Retains the thrust bearing on the stem of a high-pressure water swivel, and sets its end play to 0.1 mm.

- Stem thread: M15 x 1.
- Bearing washer: 15 mm bore, 28 mm outside; the nut bears squarely on it.
- Room: a 29 mm bore, and 5 mm between the washer and the housing's floor. The nut turns with the stem and must touch neither.
- Load: 3.9 kN steady, 5.9 kN at proof pressure.
- It is adjusted before the housing goes on, so only the end away from the bearing can be reached.
- Seepage water and grease around it. 2,000 a year.

With 5 mm of axial room there is no space for a normal hexagon nut. I make a plain ring 4.5 mm high, which leaves 0.5 mm to the floor, and 27.5 mm across. That supports nearly the whole bearing washer and clears the housing by 0.75 mm all round.

Is 4.5 mm of thread enough? The stem's chamfer leaves 3.8 mm of it full, with a shear area of about 125 mm², so 3.9 kN gives 31 MPa. It would strip at roughly ten times the working load.

Two blind holes, 3 mm across and 21 mm apart, take a pin spanner on the free end. They are 2.5 mm deep, so the bearing face stays whole.

The material is stainless 303, because seepage reaches it. Thread and bearing face are turned in one chucking to keep the face square; the holes are drilled in a jig. Threadlocker keeps the end play where it was set.

CAD program (OpenSCAD, mm):

```openscad
// Swivel nut. Backs the thrust bearing and sets its end play; the thread takes the water's 3.9 kN, and would strip at about 40.

$fn = 96;

NUT_THREAD = 15;
NUT_D = 27.5;
NUT_H = 4.5;
NUT_HOLES = [21, 3, 2.5];  // pitch, diameter, depth
NUT_CHAMFER = 0.5;

eps = 0.01;

// The room that a 118 degree drill leaves, from z = 0 up.
module drilled(d, depth) {
    rotate_extrude()
        polygon([[0, -eps], [d / 2, -eps], [d / 2, depth], [0, depth + 0.3 * d]]);
}

module blank() {
    r = NUT_D / 2;
    rotate_extrude()
        polygon([[0, 0], [r - NUT_CHAMFER, 0], [r, NUT_CHAMFER], [r, NUT_H], [0, NUT_H]]);
}

module nut() {
    pitch = NUT_HOLES[0];
    hole = NUT_HOLES[1];
    depth = NUT_HOLES[2];

    difference() {
        blank();
        translate([0, 0, -eps])
            cylinder(d = NUT_THREAD, h = NUT_H + 2 * eps);
        for (x = [-pitch / 2, pitch / 2])
            translate([x, 0, 0])
                drilled(hole, depth);
    }
}

nut();
```
